The paddle blades of a water-leaping robot are nickel foam, 1.6 mm thick, which yields at 0.2 to 0.5 MPa. Water presses on a blade with 1 N, and the foam would fail where it hangs from its rod. Design a stiffener, two to a blade, twenty a year.

Take the rod's axis and the blade's outer end as datum. The rod is carbon, 1.3 mm thick, glued into a slit in the foam. The blade is 39 mm wide along the rod and hangs 24 mm below it at the outer end and 20 mm at the inner. Its front face is 0.7 mm ahead of the rod's axis, almost flush with the rod. The water pushes the blade forward. Every gram at this radius costs leg speed. The parts go in and out of fresh water.

Because the water pushes the blade forward, a stiffener on the front face is pressed against the foam, and its glue to the foam is hardly pulled. I bend a staple from 0.8 mm aluminium wire. Its 10 mm crown is glued along the rod, and two 20 mm legs run down the blade.

Two staples give four legs, 10 mm apart. The water's 1 N acts about 11 mm below the rod, so each leg takes 11 / 4 = 2.8 N mm, or 55 MPa in the wire. 5052-H32 yields at about 190. The crown's glue holds all this: each staple pulls at it with 0.5 N and prises with 5.5 N mm. Along the crown's 7.6 mm of straight wire, a bead of epoxy as wide as the wire sees 5.5 / (7.6 × 0.8² / 6) = 6.8 MPa, and epoxy bears 20 or more. So the epoxy must fill both sides of the crown, not just the line where it meets the rod. Between legs the foam spans only 10 mm and sees about 0.03 MPa.

The legs are as long as the blade's shallow end allows. Both bends have a 1.2 mm radius and lie in one plane, so the staple needs no special tool. It weighs 0.07 g. Wet nickel and carbon would corrode bare aluminium, so the staple is anodised after it is cut and bent, and epoxy keeps it off the foam and the rod.

The part in CadQuery (millimetres):

```python
"""Paddle rib. A staple. Its crown lies along x, from the origin toward the blade's inner end, and its legs run down along -y.
The origin is on the wire's axis, 1.1 mm ahead of the rod's axis and 3 mm in from the blade's outer end; for the second staple, 23 mm in."""

import cadquery as cq

STAPLE_WIRE, STAPLE_BEND, STAPLE_W, STAPLE_L = 0.8, 1.2, 10, 20  # a paddle rib: the water presses the foam onto its two legs, and its crown is glued along the rod

staple = (
    cq.Workplane("XY")
    .moveTo(0, -STAPLE_L)
    .lineTo(0, -STAPLE_BEND)
    .tangentArcPoint((-STAPLE_BEND, 0), relative=False)
    .lineTo(-STAPLE_W + STAPLE_BEND, 0)
    .tangentArcPoint((-STAPLE_W, -STAPLE_BEND), relative=False)
    .lineTo(-STAPLE_W, -STAPLE_L)
)
rib = cq.Workplane("XZ", origin=(0, -STAPLE_L, 0)).circle(STAPLE_WIRE / 2).sweep(staple)

result = rib
```
